An alternator with a steel barrel 674 mm in diameter stands on four welded feet, and this part is the second side of one foot, joining its sole to the barrel. Taken from the barrel's axis, the sole's underside is 362 below, and the sole, 10 mm of S235 steel, reaches from 190 to 340 sideways, with an M20 bolt at 296. The foot's first side is folded up from the sole, its inner face 41 from the bolt's axis; the sole's opposite edge, also 41 away, is still free. In a short circuit an estimated 22 kN m acts on two feet a side, 592 apart, besides 3.4 kN of weight: 22 / 0.592 / 2 + 3.4 = 22 kN at the bolt. It is used indoors, and 800 are needed a year.

Held along one edge only, the sole would be bent by 22 kN × 41 mm = 902 N m. Over its 150 length that is 902,000 / (150 × 10² / 6) = 361 MPa, and S235 yields at 235. With a second side it spans 82 between two supports. Even if both gave way like hinges, 22 kN × 82 / 4 = 451 N m on the section through the bolt hole makes 211 MPa.

So this is a flat plate, laser-cut from the sole's 10 mm S235 and welded to sole and barrel. It covers the sole's edge down to the underside.

The inner edge follows the barrel's radius of 337 for about 120 mm of arc, which gives the weld its length. The plate rises 167 there. Toward the outer end it slopes down to 30, as the bolt's force runs inward to the barrel and that corner would carry nothing.

The model, in build123d:

```python
"""Foot cheek."""

from math import acos, sin, sqrt, tan
from build123d import *

AXIS_Z = 830  # crank and rotor above the floor
TIMBER = 95
RAIL_H = 280
RAIL_TOP = TIMBER + RAIL_H
SLOT_RAIL_H = 35
MOUNT_H = 50
BEARER_T = 8
BEARER_TOP = RAIL_TOP + SLOT_RAIL_H + MOUNT_H + BEARER_T
BARREL_R = 337
FOOT_W = 102
FOOT_T = 10
FOOT_Y = (190, 340)
FOOT_SOLE, FOOT_TOP = BEARER_TOP - AXIS_Z, -195
ADD = Mode.ADD
CUT = Mode.SUBTRACT


def bent_line(points, radii, closed=False):
    """Straights through the points, with a tangent arc at each corner that has a radius."""
    points, corners, edges = [Vector(p) for p in points], [], []
    for k, (corner, radius) in enumerate(zip(points, radii)):
        if radius and (closed or 0 < k < len(points) - 1):
            back, on = (points[k - 1] - corner).normalized(), (points[(k + 1) % len(points)] - corner).normalized()
            half = acos(back.dot(on)) / 2
            corners.append((corner + back * (radius / tan(half)), corner + (back + on).normalized() * (radius / sin(half) - radius), corner + on * (radius / tan(half))))
        else:
            corners.append((corner,))
    for k, corner in enumerate(corners):
        if len(corner) == 3:
            edges.append(Edge.make_three_point_arc(*corner))
        following = corners[(k + 1) % len(corners)][0]
        if (closed or k < len(corners) - 1) and (following - corner[-1]).length > 1e-6:
            edges.append(Edge.make_line(corner[-1], following))
    return Wire(edges)


def outline(corners, radius=0):
    """A closed outline through corners (u, v) or (u, v, radius)."""
    return bent_line([c[:2] for c in corners], [c[2] if len(c) > 2 else radius for c in corners], closed=True)


def circle(d, u=0, v=0):
    return Wire.make_circle(d / 2, Plane(origin=(u, v, 0)))


def prism(axis, shape, start, end, mode=ADD, holes=()):
    """Extrudes an outline along X (drawn in y, z), Y (x, z) or Z (x, y)."""
    plane, way = {"X": (Plane.YZ, Vector(1, 0, 0)), "Y": (Plane.XZ, Vector(0, 1, 0)), "Z": (Plane.XY, Vector(0, 0, 1))}[axis]
    sketch = Face(shape if isinstance(shape, Wire) else outline(shape), list(holes))
    add(Solid.extrude(Pos(way * start) * plane.location * sketch, way * (end - start)), mode=mode)


def disc(axis, d, start, end, at=(0, 0), mode=ADD, bore=0):
    prism(axis, circle(d, *at), start, end, mode, [circle(bore, *at)] if bore else ())


def foot_cheek(start, end, mode=ADD):
    """The side of a foot, between sole and barrel."""
    knee = sqrt(BARREL_R ** 2 - FOOT_TOP ** 2)
    prism("X", [(FOOT_Y[0], FOOT_SOLE), (FOOT_Y[1], FOOT_SOLE), (FOOT_Y[1], FOOT_SOLE + 30), (knee + 4, FOOT_TOP), (FOOT_Y[0], FOOT_TOP)], start, end, mode)
    disc("X", 2 * BARREL_R, start, end, mode=CUT)


with BuildPart() as cheek:
    foot_cheek(FOOT_W / 2 - FOOT_T, FOOT_W / 2)  # welded on, as the brake folds no channel this deep

result = cheek.part
```
